An operator's finger presses this button, and it passes the push to a small switch with a 0.25 mm stroke. With the panel's outer face as datum, the switch top lies 5 mm below, behind a 6 mm hole in the 1.5 mm panel; a bezel above has a 14 mm hole, its front at 3.5 mm, and a recess under it with a ceiling at 2.5 mm and 15.9 mm of width for each button. Neighbouring buttons are 18.5 and 15.5 mm away, none may fall out through the bezel, and 800 are needed a year for indoor use.

The button needs guiding, must not jam in so short a stroke, and has to stay captive. It is one round piece printed in PA12, so it needs no mould.

The 13.5 mm body runs in the bezel's hole with 0.25 mm all round. The 5 mm stem has 0.5 mm in the panel, so the body guides and the stem doesn't rub.

A 14.9 mm flange keeps the button behind the bezel, and neighbouring flanges still clear by 0.6 mm. Resting on its switch, the flange is 1.2 mm above the panel and 0.4 mm below the bezel. Under a push at the middle, the switch's 0.25 mm stroke therefore ends before the flange touches anything, and print tolerances don't hold a key down.

A push on the rim is why the flange sits nearer the bezel. The bezel's hole is only 1 mm deep and doesn't keep the button upright, so it can tip until the flange lies on the bezel at one side and on the panel at the other. With the flange 0.3 mm lower, 0.9 mm above the panel and 0.7 mm below the bezel, its middle would then have gone down only 0.1 mm, and the switch might not close. With 1.2 mm below and 0.4 mm above, the middle can go down (1.2 - 0.4) / 2 = 0.4 mm even when tipped, which is more than the stroke.

At rest the top stands 0.8 mm proud of the bezel and about 0.5 mm when pressed. A dish 0.8 mm deep centres the finger.

The model, in CadQuery:

```python
"""Key, with z from the panel's outer face, drawn 0.2 above its switch. It floats: lying on the switch, its flange is 1.2 over the panel and 0.4 under the bezel, so that it closes the switch even when tipped."""

import cadquery as cq

BEZEL_T = 3.5
KEY_D = 13.5
KEY_DROP = 10
SWITCH_H = 5
KEY_GAP = 0.2
KEY_FLANGE_D = KEY_D + 1.4


def turned(profile):
    return cq.Workplane("XZ").polyline(profile).close().revolve(360, (0, 0), (0, 1))


r, stem, (low, high), top = KEY_D / 2, SWITCH_H - KEY_DROP + KEY_GAP, (1.4, 2.3), BEZEL_T + 1

result = turned([(0, stem), (2.5, stem), (2.5, low), (KEY_FLANGE_D / 2, low), (KEY_FLANGE_D / 2, high), (r, high), (r, top - 0.6), (r - 0.6, top), (r - 2, top), (r - 2.8, top - 0.8), (0, top - 0.8)])
```
